Job: hold the inner rings of a robot forearm's two main bearings 72 mm apart on the spindle, and pass on the locknut's clamp force of about 20 kN.

The spindle is aluminium and 68 mm in diameter between the bearing seats. The rear bearing's inner ring may be touched up to 76.2 mm diameter, the front one's up to 79.6 mm; beyond that come cages and balls. Around the sleeve stands a fixed ring of 90 mm bore and equal length. The two lengths must match to microns, since they set the bearings' preload, and the sleeve should shorten by no more than 0.015 mm under the clamp.

Spindle and sleeve warm by about 40 K in work, in oil mist, and turn at up to 60 rpm. 200 a year.

The sleeve must not shrink under the nut, and must not loosen when the spindle warms. For the second reason it is aluminium like the spindle; steel would grow 72 × 11e-6 × 40 = 0.032 mm less. 7075-T6 carries the clamp easily: the smaller end face has about 660 mm² inside its chamfers, so 20 kN gives 30 MPa.

For stiffness the body is 88 mm across with a 68.2 mm bore. With its narrower ends it shortens by 20,000 / 71,000 × (68 / 2,430 + 2 / 880 + 2 / 1,250) = 0.009 mm. A tube of 76 mm all along would give 0.023 mm and spoil the preload. The body turns with 1 mm of air inside the fixed ring.

Only the last 2 mm at each end step down, to 76 and 79 mm, so that they touch the inner rings and nothing else. It is turned from both ends and ground to length together with the fixed ring.

CAD program (OpenSCAD, mm):

```openscad
// Roll sleeve.

$fn = 192;

LEAD_IN = 0.5;

ROLL_SPAN = 72;
SHOULDER = 2;  // length of the step at each end
FOOT_D = 76;
BODY_D = 88;
HEAD_D = 79;
BORE_D = 68.2;

// The half section (r, z), anticlockwise, with a chamfer on every square edge.
module profile() {
    foot = FOOT_D / 2;
    body = BODY_D / 2;
    head = HEAD_D / 2;
    bore = BORE_D / 2;
    top = ROLL_SPAN - SHOULDER;

    polygon([
        [bore + LEAD_IN, 0],
        [foot - LEAD_IN, 0],
        [foot, LEAD_IN],
        [foot, SHOULDER],
        [body - LEAD_IN, SHOULDER],
        [body, SHOULDER + LEAD_IN],
        [body, top - LEAD_IN],
        [body - LEAD_IN, top],
        [head, top],
        [head, ROLL_SPAN - LEAD_IN],
        [head - LEAD_IN, ROLL_SPAN],
        [bore + LEAD_IN, ROLL_SPAN],
        [bore, ROLL_SPAN - LEAD_IN],
        [bore, LEAD_IN]
    ]);
}

rotate_extrude() profile();
```
